- Clamps a rubber wiper, 1.5 mm thick, to the end of a ball-guided carriage, and is the outermost piece there.
- Datum: midway between the ball row and its return bore, which are 12 mm apart.
- Two M3 cap screws pass through, 1.5 mm toward the return bore and 7 mm above and below the datum. They pull the part onto two collars 6.6 mm across.
- The wiper reaches from 6.5 mm on the return side to 5.9 mm on the row's side, and up to 7.5 mm above and below. Only its lip, 4.9 mm high, goes on into the ball track in the wall, to 8.45 mm from the datum.
- The fixed base's wall runs past 6.6 mm away on the row's side. From 6.5 mm above the datum it slopes inward at 45°. The floor is 12.5 mm below.
- Dust, grease, travel at up to 4 m/s without touching anything.
- Used at all four corners, left and right: 2,400 a year.

The plate has to stay flat between two screws while it presses on rubber. A piece of 1.5 mm stainless 304 does that and needs no coating; it is laser-cut and tumbled to take off the edges.

It is 12.4 mm wide and 22 mm high, which covers the clamped part of the wiper and leaves only the lip showing. On the track side it ends 5.9 mm from the datum, 0.7 mm short of the wall. The base's wall slopes in above that, so the corner is cut back 4.5 mm at 45° and keeps about 0.5 mm of clearance along the slope. At the bottom, 11 mm of half height leaves 1.5 mm to the floor.

The lower corner is cut in the same way, though nothing there asks for it. With both halves alike, the plate can be turned over and serves left and right. The holes are 3.4 mm.

The part in build123d (millimetres):

```python
"""Wiper plate. The datum is the origin, on the face that meets the collars; +X points to the ball row, Y runs up and down, and +Z points out of the carriage's end."""

from build123d import *

CLEARANCE = {2.5: 2.9, 3: 3.4, 4: 4.5, 5: 5.5, 6: 6.6}
SHEET = 1.5
RETURN_SIDE = 5.9
RETURN_SCREW_Y = -1.5
RETURN_SCREW_Z = 7
WIPER_H = 22
WIPER_BACK = 6.5
WIPER_CORNER = 4.5
UP = (0, 0, 1)
SIDES = (-1, 1)
HANGING = (Align.CENTER, Align.CENTER, Align.MAX)


def on_face(point, normal):
    """A place whose Z is the outward normal of a face."""
    return Plane(point, x_dir=(0, 1, 0) if normal[0] else (1, 0, 0), z_dir=normal).location


def profile(corners, voids=(), plane=Plane.XY):
    """A sketch through corners (u, v) or (u, v, radius), less its voids."""
    with BuildSketch(plane) as sketch:
        for k, loop in enumerate([corners, *voids]):
            Polygon(*[p[:2] for p in loop], align=None, mode=Mode.SUBTRACT if k else Mode.ADD)
            for u, v, r in [p for p in loop if len(p) > 2 and p[2]]:
                fillet(sketch.vertices().sort_by_distance((u, v, 0))[0], r)
    return sketch.sketch


def drilled(points, normal, d, depth):
    with Locations(*[on_face(p, normal) for p in points]):
        Cylinder(d / 2, depth, align=HANGING, mode=Mode.SUBTRACT)


def at_z(z, points):
    return [(*p, z) for p in points]


RETURN_SCREWS = [(RETURN_SCREW_Y, v * RETURN_SCREW_Z) for v in SIDES]


def above_and_below(half):
    return half + [(p[0], -p[1], *p[2:]) for p in reversed(half)]


WIPER_PLATE_OUTLINE = above_and_below([(-WIPER_BACK, -WIPER_H / 2, 3), (RETURN_SIDE - WIPER_CORNER, -WIPER_H / 2, 2), (RETURN_SIDE, WIPER_CORNER - WIPER_H / 2, 2)])

with BuildPart() as plate:
    extrude(profile(WIPER_PLATE_OUTLINE), SHEET, dir=UP)
    drilled(at_z(SHEET, RETURN_SCREWS), UP, CLEARANCE[3], SHEET)

result = plate.part
```
